- Bars a switch from ON while its cover is open. The shut cover pushes the bar back; a spring brings it forward.
- Datum: lower left corner of the cover's outer face, x right, y back. The shut cover's inner face is at y = 1.5 mm.
- The slider to be blocked is a 3 mm plate at the same height as the bar. Its rear edge is at y = 72; its right end is at x = 286 at OFF and up to 373 at ON. A nose on it crosses 6 mm above its underside. Behind the rear edge a lug reaches y = 126; its right side comes up to x = 289 at ON, so the arm must end short of that.
- The bar runs on three headed 8 mm studs at (381, 50), (381, 110) and (310, 86).
- The spring hooks on a fixed peg at (365, 109) and is 36 mm between pegs with the cover shut.
- With the cover open the handle is off the slider, so only a hand can push it: allow 250 N.
- 400 a year, indoors.

The bar must clear the slider when the cover is shut and stand in its way when open, so it moves 7 mm. Shut, its arm is 2 mm behind the slider's rear edge; open, it overlaps that edge by 5 mm. The arm starts 4 mm beyond the slider's end at OFF, so it can come forward freely.

It is 2 mm DC01, laser cut with one bend. The bend makes a tab 16 mm wide and 14 mm high for the cover to press. The rest stays flat, so the slider's nose passes 4 mm above it.

Slots 8.3 mm wide run on the three studs, and their ends stop the bar. The stud in the arm takes a push on the slider close to where it lands. Less the arm's 1 mm corner radius, the overlap bears 250 / (4 × 2) = 31 MPa.

The spring's pad is offset 16 mm, so the spring lies beside the bar.

The model, in build123d:

```python
"""Interlock bar. Pressed back by the cover; with the cover open its arm stands in the slider's way.
Drawn with the cover shut. x = 0 is the bar's middle, at x = 381 from the brief's datum; y is the brief's; z is up from the bar's underside."""

from build123d import *

PZ = (0, 0, 1)
PIN = 8
PIN_HOLE = 8.3
SLOT_END = (PIN_HOLE - PIN) / 2
PEG_TAIL = 3
COVER_T = 1.5
WALL = 2
SLIDER_X = (12, 286)
SLIDER_Y = (18, 72)
BAR_X, BAR_PEG, BAR_TRAVEL = 381, Vector(365, 145), 7
BAR_RIVETS = [(BAR_X, 50), (BAR_X, 110), (310, 86)]


def bent(t, *points, r=None):
    """Section of bent sheet about a middle line; the inner radius is t unless given."""
    points = [Vector(p) for p in points]
    lefts = [Vector(PZ).cross(b - a).normalized() for a, b in zip(points, points[1:])]
    corners = [(p, (a + b) * (t / 2 / (1 + a.dot(b))), a.cross(b).Z) for p, a, b in zip(points, lefts[:1] + lefts, lefts + lefts[-1:])]
    with BuildSketch(mode=Mode.PRIVATE) as section:
        Polygon(*[p - mitre for p, mitre, _ in corners], *[p + mitre for p, mitre, _ in corners[::-1]])
        for p, mitre, turn in corners[1:-1]:
            inward = mitre if turn > 0 else -mitre
            for corner, radius in ((p + inward, r or t), (p - inward, (r or t) + t)):
                fillet(section.vertices().sort_by_distance(corner)[0], radius)
    return section.sketch


def fold(plane, span, t, *points, r=None):
    """Adds a bent strip that runs over the span, square to the plane."""
    extrude(plane.offset(span[0]) * bent(t, *points, r=r), amount=span[1] - span[0], dir=plane.z_dir)


def patch(xs, ys, r=0, mode=Mode.ADD):
    with Locations((sum(xs) / 2, sum(ys) / 2)):
        if r:
            RectangleRounded(xs[1] - xs[0], ys[1] - ys[0], r, mode=mode)
        else:
            Rectangle(xs[1] - xs[0], ys[1] - ys[0], mode=mode)


def holes(d, points, plane=Plane.XY, depth=None):
    with Locations(plane), Locations(*points):
        Hole(d / 2, depth)


def slot(a, b, width=PIN_HOLE, mode=Mode.SUBTRACT):
    SlotCenterPoint((Vector(a) + Vector(b)) / 2, b, width, mode=mode)


def about(size, middle=0):
    return middle - size / 2, middle + size / 2


peg = BAR_PEG - (BAR_X, 0)
with BuildPart() as p:
    with BuildSketch():
        patch(about(16), (12, peg.Y))
        patch((SLIDER_X[1] + 4 - BAR_X, 8), (SLIDER_Y[1] + 2, SLIDER_Y[1] + 31), 1)
        patch((peg.X - 7, 8), about(14, peg.Y), 3)
        for x, y in BAR_RIVETS:
            slot((x - BAR_X, y - 1), (x - BAR_X, y + BAR_TRAVEL - SLOT_END))
    extrude(amount=WALL)
    fold(Plane.YZ, about(16), WALL, (COVER_T + 1, 14), (COVER_T + 1, 1), (14, 1))
    holes(PEG_TAIL + 0.1, [peg])

result = p.part
```
